Four finger drives slide into a printed palm from the back, and something has to keep their knuckle ends from backing out. That is this part, 150 a year. It must come off with a hexagon key when a finger is changed.

Everything it touches lies in one plane. Positions are x across the hand and z up from the wrist's end, in mm. M2 threads in the finger frames: (27.3, 94.2), (9.4, 93.5), (−8.7, 92.8), (−26.0, 86.9). Each frame offers a flat 7.9 wide, from 5.7 below its thread to 9.8 above. M2 inserts in the palm: (17.8, 91.5), (0.3, 92), (−17.8, 91.5). At the two outer ones the back cover's 6.6 mm bosses press on the part, and the cover's screws pass through it.

A 13 N push on a fingertip levers its frame backward with up to 45 N at the thread. Sweat can reach it.

Seven screws in one plane ask for a flat plate, so it is laser-cut from 1.52 mm stainless sheet with no bends. Stainless is three times as stiff as aluminium at the same thickness, so the knuckles rock less, and it needs no coating against sweat.

The outline is a band about 10 mm high that follows the threads and steps down to the last finger, with 2 mm corners. All holes are 2.4 mm, which gives the M2 screws room for the scatter of a printed palm.

The worst bending is at the insert hole at x 17.8, where the outermost frame pushes 9.5 mm further out: 45 x 9.5 = 430 N mm. The band is 10.2 mm high there, less the hole 7.8 mm, so the stress is 430 / (7.8 x 1.52²/6) = about 140 MPa. 304 yields at a little over 200 MPa.

CAD program (build123d, mm):

```python
"""Knuckle strap, drawn lying flat: its x and y are the hand's x and z, and its own z runs through the sheet, from the back cover's side to the frames."""

import math
from functools import cache
from build123d import *

KNUCKLE_Y = 9
FINGERS = {"index": (27.6, 111, 1, -13, "medium"), "middle": (8.8, 110.3, -2, 20, "long"),
           "ring": (-9.6, 109.6, -3, 38, "medium"), "little": (-27.8, 103.6, -6, 54, "short")}
SIZES = {"long": (34.5, 34, -2, 29, "long"), "medium": (30.5, 29.8, -0.6, 21.5, "short"), "short": (26, 25.3, 0, 16, "short")}
DRIVE_PIN = (-5.5, 11)  # y, z in the first segment
ANCHOR = (4.5, 4)  # y, z of the crossed link's pin in the knuckle base
LINK_TAIL = (2.8, -3.5)
SPRING_PIN = (0.7, -20.2)
LEVER_PIN = (-4.5, 3.5)  # y, z of the crossed link's pin in the outer segment
TIP_BEND = 20
TIP_SCREW_Z = 12.5
TIP_SPLIT = -1.4
SHEET = 1.52
DRIVE_LINK = 14
BASE_KEY_Z = -16.8
ROD_Y, FOOT_Z = -8.5, -56.6  # from the knuckle
COVER_SCREWS = [(17.8, 91.5), (-17.8, 91.5), (20.5, 37), (-20.5, 37)]
CLAMP_SCREWS = [(0.3, 92), (18.4, 44.6), (-11, 43.2)]
STRAP = [(32.5, 87.3), (32.5, 97.5), (-12, 96), (-20, 94.6), (-30.5, 89), (-30.5, 79.5), (-20, 80.6), (-15.5, 85.6)]
CUT = Mode.SUBTRACT


def bend_place(size):
    return Pos(0, *SIZES[size][2:4]) * Rot(TIP_BEND, 0, 0)


def moved(place, points):
    return [(place * Pos(p)).position for p in points]


Z = Vector(0, 0, 1)


def turned(point, angle):
    return Vector(*point).rotate(Axis.Z, angle)


def heading(way):
    return math.degrees(math.atan2(way.Y, way.X))


def curl(size, flexion):
    """The middle joint's angle that the crossed link gives."""
    length, link = SIZES[size][:2]
    span, lever = turned(ANCHOR, -flexion) - Vector(0, length), Vector(LEVER_PIN)
    opening = math.acos((span.length ** 2 + lever.length ** 2 - link ** 2) / (2 * span.length * lever.length))
    return (heading(span) - math.degrees(opening) - heading(lever) + 90) % 360 - 90


@cache
def places(finger):
    """Where each link of a finger lies."""
    x, z, fan, flexion, size = FINGERS[finger]
    base = Pos(x, KNUCKLE_Y, z) * Rot(0, fan, 0)
    first = base * Rot(flexion, 0, 0)
    outer = first * Pos(0, 0, SIZES[size][0]) * Rot(curl(size, flexion), 0, 0)
    link = turned((0, SIZES[size][0]), flexion) + turned(LEVER_PIN, flexion + curl(size, flexion)) - Vector(ANCHOR)
    pin = turned(DRIVE_PIN, flexion)
    eye = Vector(ROD_Y, pin.Y - math.sqrt(DRIVE_LINK ** 2 - (pin.X - ROD_Y) ** 2))
    rod = base * Pos(0, eye.X, eye.Y)
    spring = Vector(ANCHOR) + turned(LINK_TAIL, heading(link) - 90) - Vector(SPRING_PIN)
    return {"base": base, "first": first, "outer": outer, "tip": outer * bend_place(size) * Pos(0, TIP_SPLIT, TIP_SCREW_Z),
            "link": base * Pos(0, *ANCHOR) * Rot(heading(link) - 90, 0, 0), "rod": rod, "drive": rod * Rot(heading(pin - eye) - 90, 0, 0),
            "screw": base * Pos(0, ROD_Y, FOOT_Z), "spring": base * Pos(0, *SPRING_PIN) * Rot(heading(spring) - 90, 0, 0), "stretch": spring.length}


def base_screws():
    return [(p.X, p.Z) for p in (moved(places(finger)["base"], [(0, 0, BASE_KEY_Z)])[0] for finger in FINGERS)]


with BuildPart() as strap:
    with BuildSketch() as flat:
        Polygon(*STRAP, align=None)
        fillet(flat.vertices(), 2)
        with Locations(*base_screws(), *COVER_SCREWS[:2], CLAMP_SCREWS[0]):
            Circle(1.2, mode=CUT)
    extrude(amount=SHEET, dir=Z)

result = strap.part
```
